The last gear of a micro servo turns the steering arm and the position sensor, 85° each way from neutral, under 0.132 N m and 9.5 N sideways at z 14.7 (mm up from the underside of its teeth). A seven-tooth pinion, module 0.4, 25°, shifted +0.4, drives it from 6.02 mm away over z 0 to 3, 90° clockwise from the arm at neutral, seen from above; the sensor's 1.5 mm shaft, flatted 0.5 mm off axis for its last 1.6 mm on the side to which the arm points, ends at z 2.35; a plain 5.1 mm bore guides it at z 4.7 to 5.7; and the hub wants a 20-tooth spline, one tooth toward the arm, 4.8 over 4.4 mm, from z 5.9 to 8.2, with an M2.5 screw down to z 2.9. Stop faces stand 105° either side of the direction away from the pinion, from radius 2.9, z 3.2, to 5.1 below z 3.7 and 4.4 narrowing to 3.8 by z 4.7; 30,000 a year.

Arm, sensor and stops must agree in angle, so teeth, journal, spline, key and lug are one moulding. The centres give 30 - 7 = 23 teeth.

Tooth force is 0.132 / 4.6 mm = 29 N, which asks for glass-filled nylon. At the spline's foot, 9.5 N acts 8.8 mm away and bends the 4.4 mm section, bored 2.1 mm, to 11 MPa.

A 40 degree lug points away from the pinion at neutral. It fills the tooth gaps there, which does no harm, because those teeth never reach the mesh within 85 degrees.

The sensor's socket is round for its first 0.75 mm and keyed above, so side load falls on the full shaft and not on its flat. A ring 2 mm deep is cored from the underside to keep the walls near 1.1 mm. The gate well lies behind the teeth that mesh at neutral, which puts the knit line under the lug. The centre screw forms its thread in the 2.1 mm bore.

The model, in CadQuery:

```python
"""Output gear. The steering arm points along +x, the stop lug along +y."""

import math
import cadquery as cq

COVER_H, MIDDLE_H, TOP_H = 4.0, 9.1, 5.0
WALL, BODY_WALL = 1.0, 1.05  # of the top case; of middle case and bottom cover
EDGE_R = 0.3
TOWER_H = 3.7
COLLAR_H = 1.0
Z_MIDDLE = COVER_H
Z_TOP = Z_MIDDLE + MIDDLE_H
Z_SEAT = Z_TOP - BODY_WALL
Z_TOWER = Z_TOP + TOP_H + TOWER_H
Z_COLLAR = Z_TOWER + COLLAR_H
STAGES = [(0.2, 8, 48), (0.25, 10, 38), (0.25, 13, 35), (0.4, 7, 23)]  # module, pinion, wheel
TOOTH_FORMS = [(20, 0.6, 1.4, 0.6), (25, 0.4, 1.3, 0.7), (25, 0.5, 1.4, 0.6), (25, 0.4, 1.25, 0.7)]
TIP_CLEARANCE, ROOT_FILLET = 0.2, 0.25  # in modules; the centre play adds to the clearance
BACKLASH = 0.015  # off each tooth
FACES = [0.65, 0.95, 1.5, 3.0]  # of the wheels
GEAR_GAP, END_FLOAT, RELIEF, TRAP_PLAY = 0.25, 0.1, 0.1, 0.15
THRUST_H = 0.15
WELL_D, WELL_DEPTH = 1.2, 0.2  # wells that keep the gate marks below the faces
WELL_RADII = [1.9, 3.4, 2.4, 3.4]  # in the four wheels, clear of what they rest on
Z_WHEELS = [Z_TOP + THRUST_H + sum(FACES[:k]) + k * GEAR_GAP for k in range(4)]
SPLINE_D = 4.8
SPLINE_ROOT_D = 4.4
SPLINE_TEETH = 20
SPLINE_L = 2.3
JOURNAL_D = 5.0
SHOULDER_D = 5.6
GEAR_CORING = (3.6, 5.8, 2.0)  # inner and outer diameter, depth
NEUTRAL = 90
LUG_R = 4.85
LUG_ANGLE = 40
RECESS_RADII = (4.4, 3.8)  # foot and top of the lug's way under the collar
POT_SHAFT_D, POT_SHAFT_L, POT_FLAT, POT_FLAT_L, KEY_GRIP = 1.5, 7.4, 0.5, 1.6, 0.03
KEY_DEPTH = Z_SEAT + POT_SHAFT_L + RELIEF - Z_WHEELS[3]
Z_HUB = 23.0
CENTRE_PILOT_D = 2.1


def polar(radius, degrees):
    return radius * math.cos(math.radians(degrees)), radius * math.sin(math.radians(degrees))


def gear_outline(module, teeth, pressure_angle, shift, addendum, dedendum):
    """Involute spur teeth with fully rounded roots, the first one along +x."""
    alpha = math.radians(pressure_angle)
    base, tip, root = module * teeth / 2 * math.cos(alpha), module * (teeth / 2 + addendum), module * (teeth / 2 - dedendum)
    foot = root + ROOT_FILLET * module
    middle_r = 0.6 * base + 0.4 * tip

    def flank(radius, middle, side):
        roll = math.acos(min(base / radius, 1))
        thickness = math.pi / 2 + 2 * shift * math.tan(alpha) - BACKLASH / module
        return polar(radius, middle + side * math.degrees(thickness / teeth + (math.tan(alpha) - alpha) - (math.tan(roll) - roll)))

    pitch = 360 / teeth
    outline = cq.Workplane("XY").moveTo(*flank(foot, 0, -1))
    for at in (k * pitch for k in range(teeth)):
        outline = (
            outline.lineTo(*flank(base, at, -1))
            .threePointArc(flank(middle_r, at, -1), flank(tip, at, -1))
            .lineTo(*flank(tip, at, 1))
            .threePointArc(flank(middle_r, at, 1), flank(base, at, 1))
            .lineTo(*flank(foot, at, 1))
            .threePointArc(polar(root, at + pitch / 2), flank(foot, at + pitch, -1))
        )
    return outline.close()


def wheel_outline(stage):
    (module, _, teeth), (angle, shift, mate, addendum) = STAGES[stage], TOOTH_FORMS[stage]
    return gear_outline(module, teeth, angle, -shift, addendum, mate + TIP_CLEARANCE)


def gate_well(x, y):
    """The well round a pin gate in the face z = 0."""
    return cq.Workplane(obj=cq.Solid.makeCone(WELL_D / 2, WELL_D / 2 - WELL_DEPTH, WELL_DEPTH, pnt=cq.Vector(x, y, 0)))


def spline_outline(z):
    step = 360 / SPLINE_TEETH
    tooth = [(SPLINE_ROOT_D, -0.42), (SPLINE_D, -0.1), (SPLINE_D, 0.1), (SPLINE_ROOT_D, 0.42)]
    points = [polar(d / 2, (k + share) * step) for k in range(SPLINE_TEETH) for d, share in tooth]
    return cq.Workplane("XY", origin=(0, 0, z)).polyline(points).close()


def flatted_outline(z, d, flat, grip=0.0):
    """Section of a shaft at its flat, or of the hole that grips it."""
    r, x = (d - grip) / 2, flat - grip / 2
    y = math.sqrt(r**2 - x**2)
    return cq.Workplane("XY", origin=(0, 0, z)).moveTo(x, y).threePointArc((-r, 0), (x, -y)).close()


def turned(points):
    """Solid of revolution about the z axis from points (radius, z)."""
    return cq.Workplane("XZ").polyline(points).close().revolve(360, (0, 0), (0, 1))


shoulder, spline = Z_COLLAR - WALL - END_FLOAT - Z_WHEELS[3], Z_HUB - Z_WHEELS[3]
step, (wide, narrow) = Z_TOWER - WALL - TRAP_PLAY - Z_WHEELS[3], [r - RELIEF for r in RECESS_RADII]
top = spline + SPLINE_L

journal = cq.Workplane("XY").circle(JOURNAL_D / 2).extrude(spline - RELIEF).faces(">Z").edges().chamfer(RELIEF / 2)
gear = (
    wheel_outline(3).extrude(FACES[3])
    .union(cq.Workplane("XY").circle(SHOULDER_D / 2).extrude(shoulder))
    .union(journal)
    .union(spline_outline(spline - RELIEF).extrude(SPLINE_L + RELIEF))
)

# Stop lug: it narrows upward with the room between the stops, and stands on teeth that never mesh
lug = (
    cq.Workplane("XZ")
    .polyline([(JOURNAL_D / 2, 0), (LUG_R, 0), (LUG_R, step), (wide, step), (narrow, shoulder - RELIEF / 2), (JOURNAL_D / 2, shoulder - RELIEF / 2)])
    .close()
    .revolve(LUG_ANGLE, (0, 0), (0, 1))
    .rotate((0, 0, 0), (0, 0, 1), 180 - NEUTRAL - LUG_ANGLE / 2)
)
gear = gear.union(lug)

# Lead-in of the spline
gear = gear.cut(turned([(SPLINE_ROOT_D / 2 - 0.1, top), (SPLINE_D / 2 + 0.1, top - 0.4), (SPLINE_D / 2 + 0.1, top)]))

# Cored underside, socket for the potentiometer (round at its mouth, keyed above), pilot of the centre screw
coring = cq.Workplane("XY").circle(GEAR_CORING[1] / 2).circle(GEAR_CORING[0] / 2).extrude(GEAR_CORING[2])
socket_r, mouth = (POT_SHAFT_D - KEY_GRIP) / 2, KEY_DEPTH - RELIEF - POT_FLAT_L
pilot_r = CENTRE_PILOT_D / 2
gear = (
    gear.cut(coring)
    .cut(gate_well(*polar(WELL_RADII[3], -NEUTRAL)))
    .cut(turned([(0, 0), (socket_r + RELIEF, 0), (socket_r, RELIEF), (socket_r, mouth), (0, mouth)]))
    .cut(flatted_outline(mouth, POT_SHAFT_D, POT_FLAT, KEY_GRIP).extrude(KEY_DEPTH - mouth))
    .cut(turned([(0, KEY_DEPTH), (pilot_r, KEY_DEPTH), (pilot_r, top - EDGE_R), (pilot_r + EDGE_R, top), (0, top)]))
)

result = gear
```
